- This part ties a strap's ring to a post on a knee brace's cuff, and lets the ring line itself up with the strap on any leg.
- Datum: the post's axis. The post is 10 mm in diameter, under a head 16 mm across. Between the seat and the head there is 3.3 mm of height; one post carries two of these parts, and has 6.4 mm. These two are sewn to each other back to back, so that their straps' opposite pulls cancel in the webbing, and they turn as one. The part must turn freely on the post.
- The ring is closed, of 4 mm round bar, and 41 mm wide and 8 mm long inside. It must hinge in the part, stay captive, and never touch the post's head.
- Pull: 350 N from the post toward the ring, in changing directions.
- It lies over a smooth plastic shell and close to skin; it gets wet with sweat.
- The same 40 mm webbing as the straps, 1.5 mm thick, is in stock.
- Five to a brace, 7,500 a year.

A closed ring can only be held by something wrapped round it, so the part is a strip of the stock webbing, folded round the bar and sewn shut. Two layers with 0.1 mm between them make 3.1 mm, which leaves 0.2 mm under the post's head for turning.

The post goes through both layers in 10.5 mm eyes. Beside the eyes, 2 × 29.5 × 1.5 mm = 88 mm² of webbing carries 350 N at 4 MPa. On the post the pressure is 350 / (10 × 3) = 12 MPa.

The weak spot is behind the post. There it pushes on 9.75 mm of webbing whose lengthwise yarns the eyes have cut, at 350 / (4 × 9.75 × 1.5) = 6 MPa in shear, and the weave alone would have to hold them. So two rows of stitches cross both layers, 10 and 12 mm behind the post's axis and so clear of its head. They tie the crosswise yarns to the uncut lengthwise ones on either side of the eyes' width. At 2.5 mm a stitch, 13 stitches lie there, and take 350 / 13 = 27 N each. The thread is bonded polyester that breaks at 90 N, and keeps its strength when wet. Where two parts share a post, these rows go through all four layers, and carry the 350 N from one part to the other. A sewn sample must still hold 700 N on its post, wet, and a sewn pair 700 N from ring to ring.

Under pull the ring's bar lies 28 mm from the post's axis, so its near side clears the head by 28 − 2 − 8 = 18 mm. At 15 mm it would clear the head by 5 mm, but only while the strap pulls. Slack, the ring can fold back over the part, and its far bar, 8 + 4 = 12 mm from the near one, would then lie on the head, 3 mm from the post's axis. To keep it off, the near bar must stay 23 mm from the axis, which leaves 23 − 12 − 2 − 8 = 1 mm. Slack, it can also slide back between the layers until a seam stops it. So a row of stitches crosses both layers on the ring's side, 21 mm from the axis, and stops the bar at 21 + 2 = 23 mm. The layers meet 6.3 mm short of the bar's middle, at 28 − 6.3 = 21.7 mm, so the row lies where they are flat. The straps are drawn for a bar at 15 mm. Their designer is asked to make each 13 mm shorter up to its ring, and to keep the hook tape of its tail on the loop face. Behind the post the webbing runs on for 15 mm, and its corners are rounded by 14 mm so that they do not dig in as it swings.

Flat, the strip is 96 mm long. A laser cuts outline and eyes in one pass and seals the edges against fraying.

The part in build123d (millimetres):

```python
"""Chafe. Folded round its ring and sewn shut; the post goes through both layers.
The origin lies at one end of the strip, in the middle of its width and thickness.
The post's axis runs along y at x = 15, and the ring's bar along z at x = 43.
Rows of stitches, which are not drawn, cross both layers at x = 3, 5 and 36."""

from itertools import accumulate
from math import cos, radians, sin
from build123d import *

PLAY = 0.25  # round the post, in the eyes
STUD_D = 10
STRAP_W = 40
STRAP_T = 1.5
HEM_GAP = 0.1
LOOP_WIRE = 4
FOLD_R = (LOOP_WIRE + STRAP_T) / 2
CHAFE_NOSE = 15
CHAFE_NOSE_R = 14
CHAFE_REACH = 28  # from the post to the ring's bar: leaves room for the row of stitches that keeps a slack ring off the post's head
CHAFE_OVER = 45
CHAFE_JOG_R = 3
CHAFE_LAP = STRAP_T + HEM_GAP
CHAFE_T = CHAFE_LAP + STRAP_T


def run_length(run):
    return sum(abs(radius) * radians(amount) if radius else amount for radius, amount in run)


def first_part(run, length):
    marks = accumulate((run_length([part]) for part in run), initial=0)
    return [(radius, amount * min((length - mark) / run_length([(radius, amount)]), 1)) for (radius, amount), mark in zip(run, marks) if mark < length]


def walk(run, length=None):
    """The place reached along a run: x points on, y square to the webbing."""
    place = Location()
    for radius, amount in run if length is None else first_part(run, length):
        place *= Pos(0, radius) * Rot(0, 0, amount if radius > 0 else -amount) * Pos(0, -radius) if radius else Pos(amount, 0)
    return place


def band_section(run, inside, outside):
    """The band seen along the limb, between two distances from its middle."""
    marks = list(accumulate((run_length([part]) for part in run), initial=0))
    at = lambda length, side: (walk(run, length) * Pos(0, side)).position
    with BuildSketch() as section:
        with BuildLine():
            for side in (inside, -outside):
                for (radius, _), a, b in zip(run, marks, marks[1:]):
                    ThreePointArc(at(a, side), at((a + b) / 2, side), at(b, side)) if radius else Line(at(a, side), at(b, side))
            for end in (marks[0], marks[-1]):
                Line(at(end, inside), at(end, -outside))
        make_face()
    return section.sketch


def fold(lap, over, jog_r):
    """A run round a loop's wire that comes back lap away from itself, and how far short of the wire it does so."""
    turn = radians(over)
    closing = (FOLD_R * (1 + cos(turn)) - jog_r * (1 - cos(turn)) - lap) / sin(turn)
    return [(-FOLD_R, 180 + over), (0, closing), (jog_r, over)], (FOLD_R + jog_r) * sin(turn) + closing * cos(turn)


def chafe_run():
    turn, short = fold(CHAFE_LAP, CHAFE_OVER, CHAFE_JOG_R)
    return [(0, CHAFE_NOSE + CHAFE_REACH), *turn, (0, CHAFE_NOSE + CHAFE_REACH - short)]


run = chafe_run()
thickness = STRAP_T
eye = CHAFE_NOSE
nose_r = CHAFE_NOSE_R
tail_r = CHAFE_NOSE_R

with BuildPart() as part:
    extrude(band_section(run, thickness / 2, thickness / 2), STRAP_W / 2, both=True)
    corners = lambda end: [e for e in part.edges() if abs(e.length - thickness) < 1e-3 and abs((e.center() - end).length - STRAP_W / 2) < 1e-3]
    if tail_r:
        fillet(corners(walk(run).position), tail_r)
    if eye:
        fillet(corners(Vector()), nose_r)
        with Locations(Pos(eye, 0) * Rot(90, 0, 0)):
            Cylinder(STUD_D / 2 + PLAY, 2 * CHAFE_T, mode=Mode.SUBTRACT)

result = part.part
```
